All leads of a kiosk's control cabinet except the mains cord leave through its roof, where an opening of 360 × 52 mm must be closed by a removable piece that also takes the leads' pull. Measured from the opening's middle, four M4 threads stand at (±197, ±27) mm; the piece has to hold three M16 cable glands for mains leads, with nuts 22 mm across flats below the roof, and, apart from them, one rubber grommet for all other leads, which snaps into a cut-out of 222 × 42 mm and has a rim 5 mm wider all round. The cabinet stands indoors under a counter where drinks may drip, and 20 are built a year.

The plate is flat and 2 mm thick. The roof carries it all round against a push, but the leads leave upward, and their pull lifts it. The four corner screws are 394 mm apart, and beside the grommet the plate is just two strips of 19 × 2 mm: with those screws alone, 100 N on a lead at the middle would lift it by 4 mm or more. So it has four more 4.5 mm holes at (±66, ±33) mm, for M4 screws into closed rivet nuts set in the roof. They cut the free span to 132 mm, and the lift to under 1 mm. The cabinet's designer is asked for these four nuts, in 6 mm holes at the same places. Galvanised sheet needs no paint, and the laser cuts every opening in one go.

The plate measures 420 × 80 mm, which covers the opening by 30 mm at the ends and 14 mm along the sides and leaves 13 mm from each corner screw to the edge, and 7 mm from each of the four added ones. Its screw holes are 4.5 mm.

If the plate lay bare on the roof, drips could creep under it and fall on live parts. So a gasket of soft EPDM foam, 3 mm thick, goes between them. It has the plate's outline, an opening of 360 × 52 mm like the roof's, and holes for all eight screws.

The grommet's cut-out sits 55 mm left of the middle. The three 16.2 mm gland holes follow on the right at 95, 130 and 165 mm, so mains leads stay apart from the rest. The 35 mm pitch leaves nearly 10 mm between the nuts' corners for a spanner. The last nut reaches 177.7 mm from the middle, and so just passes the roof opening, which ends at 180.

The part in build123d (millimetres):

```python
"""Gland plate. Closes the cabinet's roof, and takes the pull of all leads but the mains cord"""

from collections import namedtuple
from build123d import *

PITCH = {2: 0.4, 2.5: 0.45, 3: 0.5, 4: 0.7, 5: 0.8, 6: 1, 10: 1.5, 12: 1.75, 25: 1.5}
CLEAR = {2: 2.2, 2.5: 2.9, 3: 3.4, 4: 4.5, 5: 5.5, 6: 6.6, 10: 11}
COUNTERBORE = {2: 4.2, 3: 6.2, 4: 8, 5: 9.5}
PANEL_T = 2
GLAND_PLATE = (420, 80)  # its gasket of 3 mm EPDM foam has the same outline
GLAND_PLATE_SCREWS = (197, 27)
GLAND_PLATE_SIDE_SCREWS = (66, 33)  # into rivet nuts; they hold the long sides down when a lead is pulled
GLANDS_X, GLAND_HOLE = {"machine": 165, "pump": 130, "cooler": 95}, 16.2
ENTRY_X = -55
ENTRY = (222, 42)
Z = Vector(0, 0, 1)
CUT = Mode.SUBTRACT


def corners(x, y):
    return [(x, y), (-x, y), (-x, -y), (x, -y)]


def rounded(u0, u1, v0, v1, r):
    return [(u0, v0, r), (u1, v0, r), (u1, v1, r), (u0, v1, r)]


def outline(points, plane=Plane.XY):
    """A face through corners (u, v) or (u, v, radius)."""
    face = Face(Wire.make_polygon([p[:2] for p in points]))
    for u, v, r in (p for p in points if len(p) > 2):
        face = face.fillet_2d(r, [face.vertices().sort_by_distance((u, v, 0))[0]])
    return plane * face


def half_section(points):
    """(radius, height) corners, to be revolved about z."""
    return outline(points, Plane.XZ)


Bore = namedtuple("Bore", "at along d depth kind blind head", defaults=("plain", False, None))


def clear(at, along, screw, depth, sunk=0):
    return Bore(at, along, CLEAR[screw], depth, head=(COUNTERBORE[screw], sunk) if sunk else None)


def drilling(bore):
    """Diameter and full depth of the drill that opens a hole."""
    if bore.kind == "tap":
        return round(bore.d - PITCH[bore.d] + 0.001, 2 if bore.d < 3 else 1), bore.depth + 2.5 * PITCH[bore.d] * bore.blind
    if bore.kind == "ream":
        return round(bore.d - 0.2, 1), bore.depth + 0.55 * bore.blind
    return bore.d, bore.depth


def holes(bores):
    """What these holes take away; a blind one ends in the drill's point."""
    solids = []
    for bore in bores:
        core, deep = drilling(bore)
        mouth = [(0, 0), (bore.head[0] / 2, 0), (bore.head[0] / 2, bore.head[1]), (bore.d / 2, bore.head[1])] if bore.head else [(0, 0), (bore.d / 2, 0)]
        run_out = [(core / 2, bore.depth), (core / 2, deep)] if deep > bore.depth else []
        section = half_section([*mouth, (bore.d / 2, bore.depth), *run_out, (0, deep + 0.3 * core * bore.blind)])
        solids.append(Plane(bore.at, z_dir=bore.along) * Solid.revolve(section, 360, Axis.Z))
    return solids


def flat_piece(points, thickness, bores=(), openings=()):
    """A piece cut from sheet, lying on z = 0."""
    with BuildPart() as piece:
        extrude(outline(points), thickness, dir=Z)
        for opening in openings:
            extrude(outline(opening), thickness, dir=Z, mode=CUT)
        if bores:
            add(holes(bores), mode=CUT)
    return piece.part


def centred(size, x=0, grow=0.0, r=3):
    wide, high = size[0] / 2 + grow, size[1] / 2 + grow
    return rounded(x - wide, x + wide, -high, high, r)


bores = [clear((x, y, 0), Z, 4, PANEL_T) for x, y in corners(*GLAND_PLATE_SCREWS) + corners(*GLAND_PLATE_SIDE_SCREWS)] + [Bore((x, 0, 0), Z, GLAND_HOLE, PANEL_T) for x in GLANDS_X.values()]

result = flat_piece(centred(GLAND_PLATE, r=6), PANEL_T, bores, [centred(ENTRY, ENTRY_X)])
```
